Lower arm of a six-axis welding robot, between shoulder and elbow reducers, 800 a year.

Datum: shoulder axis. Z runs along the arm, Y along the axis towards the robot's middle, X forward.
- Shoulder output: 180 mm across, face at Y −108; 18 M10 threads on a 144 circle, in three groups of six, 17° apart. A fixed 270 mm ring ends at Y −100.
- Elbow reducer at Z 760: 160 mm spigot, 18 long, flange at Y −88; 16 M8 bolts on a 175 circle.
- Peak torque 2,690 N m at the shoulder, 1,020 at the elbow. The forearm hangs to one side and twists the arm.
- Elbow stop: M20 screw at X −22, Z 620, face Y −88.
- A 34.5 mm conduit runs along the outside, in a clamp 38 high with M5 screws 48 apart at X −24, Z 320, under a flat cover at Y −210 (M6 at X −87 and 39; Z 164, 375, 562).
- The shoulder motor has little torque to spare.

Weight and twist decide this arm. Every kilogram is lifted by the shoulder, so it is A356, aged to T6. Iron would weigh about 2.6 times as much. At 800 a year a sand pattern pays where a die about a metre long would not.

Against the twist, the middle is a closed box. A core forms the hollow, held through two 60 × 90 mm windows in the 7 mm web. On the web's other side an open trough, 52 mm deep, takes the conduit. Two bosses 13.5 mm high carry the clamp, whose top then lies 0.5 mm under the cover.

At the shoulder a dished hub leaves 26 mm of metal under the bolt heads. The 18 bolts carry 2,690/(18 × 0.072) = 2.1 kN each by friction. The seat is 5 mm deep, and the hub's face stays 3 mm off the fixed ring. At the elbow the bolts clamp 32 mm, and the spigot has a 20 mm deep bore. Working faces are milled from both sides.

The part in CadQuery (millimetres):

```python
"""Lower arm."""

import math
import cadquery as cq

ARM_LENGTH = 760
J3_AT = (0, ARM_LENGTH)  # on the lower arm
STOCK = 3  # on the machined faces of castings
LEAD_IN = 0.8
PITCH = {5: 0.8, 6: 1}


def across(axis, level=0):
    """The sketch plane square to an axis: (y, z) on X, (x, z) on Y."""
    return cq.Plane.named("YZ", (level, 0, 0)) if axis == "X" else cq.Plane.named("XZ", (0, level, 0))


def polar(radius, angle, at=(0, 0)):
    return at[0] + radius * math.cos(math.radians(angle)), at[1] + radius * math.sin(math.radians(angle))


def circle_of(count, pitch_circle, first=0, at=(0, 0)):
    return [polar(pitch_circle / 2, first + 360 * k / count, at) for k in range(count)]


def outline(corners, inset=0):
    """A wire round corners (u, v, radius), anticlockwise."""
    points, turns = [cq.Vector(c[0], c[1]) for c in corners], []
    for k, (p, corner) in enumerate(zip(points, corners)):
        radius = corner[2] if len(corner) > 2 else 0
        if not radius:
            turns.append([p])
            continue
        back, on = (points[k - 1] - p).normalized(), (points[(k + 1) % len(points)] - p).normalized()
        half, middle = back.getAngle(on) / 2, (back + on).normalized()
        leg, centre = radius / math.tan(half), p + middle * (radius / math.sin(half))
        arc = (p + back * leg, centre - middle * radius, p + on * leg)
        turns.append([q + (centre - q) * (inset / radius) for q in arc])
    return closed(turns)


def band(wheels, inset=0):
    """A wire that runs anticlockwise round wheels (u, v, radius); those of negative radius lie outside it."""
    normals, turns = [], []
    for a, b in zip(wheels, (*wheels[1:], wheels[0])):
        normals.append(math.degrees(math.atan2(b[1] - a[1], b[0] - a[0]) - math.acos((a[2] - b[2]) / math.dist(a[:2], b[:2]))))
    for k, (u, v, radius) in enumerate(wheels):
        wrap = (normals[k] - normals[k - 1]) % 360 - 360 * (radius < 0)
        turns.append([cq.Vector(*polar(radius - inset, normals[k - 1] + wrap * f, (u, v))) for f in (0, 0.5, 1)])
    return closed(turns)


def closed(turns):
    """Joins corners and three-point arcs by straight lines."""
    edges = []
    for turn, following in zip(turns, (*turns[1:], turns[0])):
        if len(turn) == 3:
            edges.append(cq.Edge.makeThreePointArc(*turn))
        if (following[0] - turn[-1]).Length > 1e-6:
            edges.append(cq.Edge.makeLine(turn[-1], following[0]))
    return cq.Wire.assembleEdges(edges)


def drafted(shape, corners, axis, start, end, angle):
    """A prism, inside an outline or a band, that narrows from start to end."""
    inset = abs(end - start) * math.tan(math.radians(angle))
    wires = [shape(corners, i).moved(across(axis, level).location) for i, level in ((0, start), (inset, end))]
    return cq.Workplane(obj=cq.Solid.makeLoft(wires, True))


def drafted_disc(d, at, start, end, angle):
    """A round prism along Y that narrows from start to end."""
    height = abs(end - start)
    return cq.Workplane(obj=cq.Solid.makeCone(
        d / 2, d / 2 - height * math.tan(math.radians(angle)), height,
        cq.Vector(at[0], start, at[1]), cq.Vector(0, math.copysign(1, end - start), 0)))


def cylinders(d, points, start, end):
    """Round rooms along Y at points (x, z)."""
    return cq.Workplane("XZ", origin=(0, start, 0)).pushPoints(points).circle(d / 2).extrude(start - end)


def turned(profile, origin, out):
    """A body turned from (radius, height), with the height along out."""
    side = cq.Vector(0, 0, 1)
    plane = cq.Plane(origin=origin, xDir=side, normal=side.cross(cq.Vector(*out)))
    return cq.Workplane(plane).polyline(profile).close().revolve(360, (0, 0, 0), (0, 1, 0))


def seat(d, height, origin):
    """A round recess above its floor, open to +Y. It locates a piece, and has a lead-in at its mouth."""
    r = d / 2
    return turned([(0, 0), (r, 0), (r, height - LEAD_IN), (r + LEAD_IN, height), (0, height)], origin, (0, 1, 0))


def tapped(size, depth, at, level):
    """A blind tapped hole that goes in from a face that looks along -Y."""
    drill, drilled = size - PITCH[size], depth + 2 * PITCH[size]
    profile = [(0, 0), (size / 2, 0), (size / 2, -depth), (drill / 2, -depth), (drill / 2, -drilled), (0, -drilled - 0.18 * drill)]
    return turned(profile, (at[0], level, at[1]), (0, -1, 0))


def zero_hole(origin, out, d=6):
    """One of two reamed holes on either side of a joint. At the joint's zero a setting block's two pins go into them."""
    depth, drill = d + 2, d - 0.2
    return turned([(0, 0), (d / 2, 0), (d / 2, -depth), (drill / 2, -depth), (0, -depth - 0.3 * drill)], origin, out)


SHOULDER_R = 135
ARM_OUTLINE = ((0, 0, 114), (222, 165, -150), (184, 622, -120), (*J3_AT, 104))
ARM_PARTING, ARM_COVER_FACE, TROUGH_FLOOR = -118, -210, -158
J2_HUB_FACE, J2_FACE, J2_DISH_FLOOR, J2_CARRIER_D = -103, -108, -134, 180
J3_HUB_FACE, J3_DISH_FLOOR, J3_CASE_D = -88, -128, 160
ARM_PROFILE = ((-146, -130), (J2_HUB_FACE + STOCK, -130), (J2_HUB_FACE + STOCK, 300, 900), (J3_HUB_FACE + STOCK, 620, 900), (J3_HUB_FACE + STOCK, 880), (-134, 880),
               (-134, 780, 120), (ARM_COVER_FACE - 2, 635, 170), (ARM_COVER_FACE - 2, 55, 150), (-146, -35, 90))
TROUGH = ((0, 0, 92), (130, 165, -100), (180, 575, -150), (*J3_AT, 73), (-28, 700, 50), (-278, 170, -200))
ARM_WINDOWS = (255, 470)
ARM_STOP_BOSSES, ARM_STOP_FACE = ((-128, 275), (-128, 543)), 74
J2_HUB_BOLTS = [p for k in (-2.5, -1.5, -0.5, 0.5, 1.5, 2.5) for p in circle_of(3, 144, 295 + 17 * k)]
J3_CASE_BOLTS, J3_CASE_HEADS = circle_of(16, 175, 0, J3_AT), -120
ARM_COVER_SCREWS = [(x, z) for x in (-87, 39) for z in (164, 375, 562)]
J2_GREASE_RECESS = 3  # leads from the plug to the carrier's bore
J3_STOP = (-22, 620)  # the elbow's two lugs meet its padded head 2 degrees past each end of J3
ARM_EARTH, ARM_EARTH_FACE = (4, 375), TROUGH_FLOOR + 0.5  # on bare, milled aluminium
ARM_CLAMP_AT, CLAMP_PITCH = (-24, 320), 48  # the conduit is clamped to the trough's floor before the cover goes on
ARM_CLAMP_SCREWS, ARM_CLAMP_FACE = circle_of(2, CLAMP_PITCH, 0, ARM_CLAMP_AT), TROUGH_FLOOR - 13.5

# The cast skin
profile = cq.Solid.extrudeLinear(outline(ARM_PROFILE).moved(across("X", -150).location), [], cq.Vector(300, 0, 0))
arm = (
    drafted(band, ARM_OUTLINE, "Y", ARM_PARTING, -220, 2)
    .union(drafted(band, ARM_OUTLINE, "Y", ARM_PARTING, -80, 2))
    .intersect(cq.Workplane(obj=profile))
)
# the rims of the front and the back, without the parting line and the seams of the sides
arm = (
    arm.edges("not |X")
    .filter(lambda e: abs(e.Center().y - ARM_PARTING) > 1 and abs(e.tangentAt(0.5).y) < 0.9)
    .fillet(8)
)
for y, z in ARM_STOP_BOSSES:
    corners = ((y - 22, z - 22, 21), (-101, z - 23, 4), (-101, z + 23, 4), (y - 22, z + 22, 21))
    arm = arm.union(drafted(outline, corners, "X", 50, ARM_STOP_FACE, 2).faces(">X").edges().fillet(1.5))
arm = (
    arm.cut(drafted_disc(188, (0, 0), -220, J2_DISH_FLOOR - 2, 3).faces(">Y").edges().fillet(6))
    .cut(drafted_disc(150, J3_AT, -220, J3_DISH_FLOOR, 3).faces(">Y").edges().fillet(5))
    .cut(drafted(band, TROUGH, "Y", -220, TROUGH_FLOOR, 2).faces(">Y").edges().fillet(6))
)
for p in ARM_CLAMP_SCREWS:
    arm = arm.union(drafted_disc(17, p, TROUGH_FLOOR + 1, ARM_CLAMP_FACE - 2, 5))

# The room inside and its windows
room = (
    cq.Workplane("XZ", origin=(0, TROUGH_FLOOR + 7, 0))
    .polyline([(-103, 125), (62, 125), (56, 655), (-96, 655)]).close()
    .extrude(TROUGH_FLOOR + 7 + 108)
    .edges().fillet(8)
)
windows = (
    cq.Workplane("XZ", origin=(0, TROUGH_FLOOR - 1, 0))
    .pushPoints([(-25, z) for z in ARM_WINDOWS])
    .rect(60, 90).extrude(-13)
    .edges("|Y").fillet(25)
)
arm = arm.cut(room.union(windows))

# Milled faces and seats
j3_facing = cq.Workplane("XZ", origin=(0, J3_HUB_FACE, 0)).center(0, 705).rect(220, 330).extrude(-(STOCK + 1))
cover_facing = cq.Workplane("XZ", origin=(0, ARM_COVER_FACE, 0)).center(-7.5, 350).rect(215, 560).extrude(STOCK + 1)
arm = (
    arm.cut(cylinders(2 * SHOULDER_R + 12, [(0, 0)], J2_HUB_FACE, J2_HUB_FACE + STOCK + 1))
    .cut(seat(J2_CARRIER_D, J2_HUB_FACE - J2_FACE, (0, J2_FACE, 0)))
    .cut(cylinders(80, [(0, 0)], J2_FACE - J2_GREASE_RECESS, J2_FACE))
    .cut(j3_facing)
    .cut(seat(J3_CASE_D, 20, (0, J3_HUB_FACE - 20, ARM_LENGTH)))
    .cut(cover_facing)
    .cut(cylinders(166, [(0, 0)], J2_DISH_FLOOR, J2_DISH_FLOOR - STOCK - 1))
    .cut(cylinders(20, [ARM_EARTH], ARM_EARTH_FACE, ARM_EARTH_FACE - 3))
    .cut(cylinders(20, ARM_CLAMP_SCREWS, ARM_CLAMP_FACE, ARM_CLAMP_FACE - STOCK))
)

# Through holes
arm = (
    arm.cut(cylinders(11, J2_HUB_BOLTS, J2_DISH_FLOOR, J2_FACE))
    .cut(cylinders(9, J3_CASE_BOLTS, J3_CASE_HEADS, J3_CASE_HEADS + 32))
    .cut(cylinders(17, J3_CASE_BOLTS, J3_CASE_HEADS, J3_CASE_HEADS - 72))
    .cut(cylinders(8, [(30, 0)], J2_DISH_FLOOR, J2_FACE - J2_GREASE_RECESS))
    .cut(cylinders(8, [polar(45, 60, J3_AT)], J3_DISH_FLOOR, J3_DISH_FLOOR + 20))
    .cut(cylinders(20, [J3_STOP], J3_HUB_FACE, J3_HUB_FACE - 20))
    .cut(cylinders(4, [ARM_EARTH], ARM_EARTH_FACE, ARM_EARTH_FACE + 7))
    .cut(cq.Workplane("YZ", origin=(ARM_STOP_FACE, 0, 0)).pushPoints(ARM_STOP_BOSSES).circle(4).extrude(-20))
)

# Blind holes
for p in ARM_COVER_SCREWS:
    arm = arm.cut(tapped(6, 15, p, ARM_COVER_FACE))
for p in ARM_CLAMP_SCREWS:
    arm = arm.cut(tapped(5, 15, p, ARM_CLAMP_FACE))
arm = (
    arm.cut(zero_hole((ARM_OUTLINE[0][2], ARM_PARTING, 0), (1, 0, 0)))
    .cut(zero_hole((-ARM_OUTLINE[-1][2], -104, ARM_LENGTH), (-1, 0, 0)))
)

result = arm
```
